- A friction ring for a motor's holding brake; one sits on each face of a thin steel disc and turns with it.
- Datum: the disc's face, on the shaft axis.
- Disc: 67 across, with a toothed hole reaching out to diameter 26.4.
- It presses on a flat steel plate. With the brake on, the plate stands 1.6 from the disc's face.
- Spring force: 471 N when new, 444 N at the wear limit.
- Each lining must hold at least 3.5 N m, at the lowest friction.
- The brake's gap is 0.2, so thickness matters to 0.02.
- Holding duty, with rare emergency stops from 5000 rpm. Dry, about 120 °C.
- 24,000 a year.

Torque is force times friction times radius, and the force is given, so the ring belongs at the disc's rim. I run it from 55 to 67, a mean radius of 30.5. At a friction of 0.28 and 444 N it holds 444 × 0.28 × 0.0305 = 3.8 N m. A wider ring reaching in to 35 would have a mean radius of 25.5 and hold only 3.2.

Six millimetres of width is enough: 471 N on 1150 mm² is 0.41 MPa.

The material is a phenolic friction compound, pressed hot in a shut mould. Its edges lean by 2° so that it leaves the mould. Pressing alone does not hold 0.02, so the ring is moulded thick and its friction face is cut to 1.6, including the bond that holds it to the disc.

The part in build123d (millimetres):

```python
"""Brake lining. stock: left on the friction face, which is cut to thickness."""

import math
from build123d import *

LINING_T = 1.6
DISC_D = 67
LINING_BORE = 55


def lean(depth, degrees):
    return depth * math.tan(math.radians(degrees))


def outline(corners):
    """A flat face through (x, y) corners; a third number rounds that corner."""
    with BuildSketch() as flat:
        Polygon(*[c[:2] for c in corners], align=None)
        for radius in sorted({c[2] for c in corners if len(c) > 2}):
            fillet([v for v in flat.vertices() if any(c[2:] == (radius,) and math.dist(c[:2], (v.X, v.Y)) < 1e-6 for c in corners)], radius)
    return flat.sketch


def section(corners):
    """Half a section through (r, z) corners, to be revolved about z."""
    return Plane.XZ * outline(corners)


stock = 0

r0, r1, rows = LINING_BORE / 2, DISC_D / 2, (0, LINING_T + stock)
with BuildPart() as lining:
    revolve(section([*[(r0 + lean(z, 2), z) for z in rows], *[(r1 - lean(z, 2), z) for z in reversed(rows)]]), Axis.Z)

result = lining.part
```
